Before lifting, the driver pushes this pin through the coupler by hand to prove that the lock has closed. One per unit, 1,000 a year.

Measured from the middle plane, the frame holds it in 16.5 mm holes from 52 to 100 mm on each side. It goes in from the right and is secured on the left by a spring clip of 2 mm wire, outside the frame. Nothing may reach beyond 150 mm on either side.

Normally it carries nothing. If the oil is lost, two lugs of the lock, lying from 33 to 51 mm on either side, press on it with up to 80 kN in total. It is handled daily with gloves, in mud, and must find holes that are slightly out of line.

Two lugs of 40 kN act about 10 mm inside the frame's plates. That bends a 16 mm pin at 40,000 × 10 / 402 = 995 MPa, while shear is only 199 MPa. So it is 42CrMo4 hardened to 40 HRC, which yields at about 1,100 MPa. The margin is small, but this is an emergency load.

The handle is the bar itself, bent through 90 degrees at a 32 mm radius, twice the diameter, with 32 mm of straight grip. The bend starts at the frame's face and stops the pin there. The handle reaches 140 mm from the middle plane.

The straight part is 217 mm long and stands 17 mm out on the left, with a 2.2 mm clip hole 11 mm from its tip. A 2 mm chamfer finds the holes. Bending and drilling come before hardening, then zinc plating. Hydrogen from the plating bath can crack steel this hard, so the pins are baked at 200 °C for 12 hours, starting within 3 hours of plating.

The model, in FreeCAD:

```python
"""Safety pin. The origin is the middle of its left tip and z points left, out of the frame; the frame's middle plane is at z = -117."""

import math

import FreeCAD as App
import Part
from FreeCAD import Vector

SAFETY_D = 16
PLATE, INSIDE = 16, 104
CHEEK_Y = INSIDE / 2
OUTER_Y = CHEEK_Y + 3 * PLATE
SAFETY_PROUD, SAFETY_LEAD, DIMPLE_D, DIMPLE = 17, 2, 2.5, 2
SAFETY_L = 2 * OUTER_Y + SAFETY_PROUD
HANDLE_R, HANDLE_L = 32, 32  # the safety pin's bent handle
CLIP_FROM_END = 11
CLIP_HOLE = 2.2

bend_start = Vector(0, 0, -SAFETY_L)
bend_middle = Vector(
    0,
    -HANDLE_R * (1 - math.cos(math.pi / 4)),
    -SAFETY_L - HANDLE_R * math.sin(math.pi / 4),
)
bend_end = Vector(0, -HANDLE_R, -SAFETY_L - HANDLE_R)
handle_end = Vector(0, -HANDLE_R - HANDLE_L, -SAFETY_L - HANDLE_R)
path = Part.Wire(
    [
        Part.LineSegment(Vector(0, 0, 0), bend_start).toShape(),
        Part.Arc(bend_start, bend_middle, bend_end).toShape(),
        Part.LineSegment(bend_end, handle_end).toShape(),
    ]
)
clip_hole = Part.makeCylinder(
    CLIP_HOLE / 2,
    SAFETY_D + 1,
    Vector(0, -(SAFETY_D + 1) / 2, -CLIP_FROM_END),
    Vector(0, 1, 0),
)
dimple = Part.makeCylinder(DIMPLE_D / 2, DIMPLE, Vector(0, 0, -DIMPLE))

profile = Part.Wire(Part.makeCircle(SAFETY_D / 2))
pin = path.makePipeShell([profile], True, False)
end_edges = [
    edge
    for face in pin.Faces
    if isinstance(face.Surface, Part.Plane)
    for edge in face.Edges
]
pin = pin.makeChamfer(SAFETY_LEAD, end_edges)
pin = pin.cut(dimple).cut(clip_hole)

result = pin
Part.show(result)
```
